- Holds a forward-looking depth camera inside the nose of a mobile robot. Two per robot, 400 a year.
- Camera: 90 wide, 25 high, 25 deep, 75 g. Its back has two M3 threads 45 mm apart and 5 deep, level with its middle, and a lead that leaves at the centre and needs a 16 mm opening.
- Datum: the camera's back, and the top of the sheet below it.
- The camera's middle sits 48.8 mm above that sheet.
- The sheet has two M4 studs, 40 mm apart, 20 mm behind the camera's back.
- The picture mustn't shake: first resonance above 60 Hz.
- Dry, inside the cover. Fitted from above with a nut driver.

An angle with one bend joins the level studs to the upright camera. It is laser cut from 5052 aluminium, which folds without cracking, and needs no coat in a dry place.

Stiffness sets the section. At 64 mm wide and 1.9 thick, the upright and the 20 mm of foot before the studs give 70,000 × 36.6 / (48.8³ / 3 + 48.8² × 20) = 30 N/mm at the camera. With 75 g that is about 100 Hz, taking the sheet below as rigid.

The upright ends level with the camera's top, at 61 mm. The camera's back lies flat on its front face, with two 3.4 mm holes for the M3 screws and a 16 mm hole between them for the lead.

The foot runs 32 mm backward, away from the camera, so its two 4.5 mm holes and their nuts stay open to a driver from above.

CAD program (build123d, mm):

```python
"""Camera bracket. The camera's back bears on y = 0.."""

from build123d import *

THIN = 1.21
MEDIUM = 1.9
FRAME_T = 2.28
HEAVY = 2.66
BEND_R = {MEDIUM: 2, FRAME_T: 2.5, HEAVY: 3}  # inside radius for each thickness
CLEAR = {3: 3.4, 4: 4.5, 5: 5.5, 6: 6.6, 8: 9}  # clearance holes, ISO 273
SLOT_TOP = 195
CEILING_TOP = SLOT_TOP + THIN
CAMERA = (90, 25, 25)
CAMERA_HOLES = 45
CAMERA_Z = 245
CAMERA_PLUG = 16
BRACKET_W = 64
BRACKET_FOOT = 32
BRACKET_STUDS = (40, 20)


def grid(centre, pitch):
    """The corners of a hole pattern; a single pitch gives two holes along x."""
    dx, dy = pitch if isinstance(pitch, tuple) else (pitch, 0)
    return [(centre[0] + i * dx / 2, centre[1] + j * dy / 2) for i in (-1, 1) for j in ((-1, 1) if dy else (0,))]


def bent(path, t, plane):
    """The section of a bent sheet: one face follows the path, and the metal lies to the left of it."""
    points = [Vector(p) for p in path]
    ways = [(b - a).normalized() for a, b in zip(points, points[1:])]
    lefts = [Vector(-way.Y, way.X) for way in ways]
    other = [p + (a + b) * (t / (1 + a.dot(b))) for p, a, b in zip(points, [lefts[0], *lefts], [*lefts, lefts[-1]])]
    with BuildSketch(plane) as section:
        Polygon(*points, *reversed(other), align=None)
        for p, q, a, b in zip(points[1:], other[1:], ways, ways[1:]):
            inside, outside = (q, p) if a.cross(b).Z > 0 else (p, q)
            fillet(section.vertices().sort_by_distance(outside)[0], BEND_R[t] + t)
            fillet(section.vertices().sort_by_distance(inside)[0], BEND_R[t])
    return section.sketch


high = CAMERA_Z - CEILING_TOP
with BuildPart() as bracket:
    extrude(bent([(-BRACKET_FOOT, 0), (0, 0), (0, high + CAMERA[2] / 2)], MEDIUM, Plane.YZ), BRACKET_W / 2, both=True)
    with Locations(*grid((0, -BRACKET_STUDS[1]), BRACKET_STUDS[0])):
        Hole(CLEAR[4] / 2)
    with BuildSketch(Plane.XZ):
        with Locations(*grid((0, high), CAMERA_HOLES)):
            Circle(CLEAR[3] / 2)
        with Locations((0, high)):
            Circle(CAMERA_PLUG / 2)
    extrude(amount=MEDIUM, mode=Mode.SUBTRACT)

result = bracket.part
```
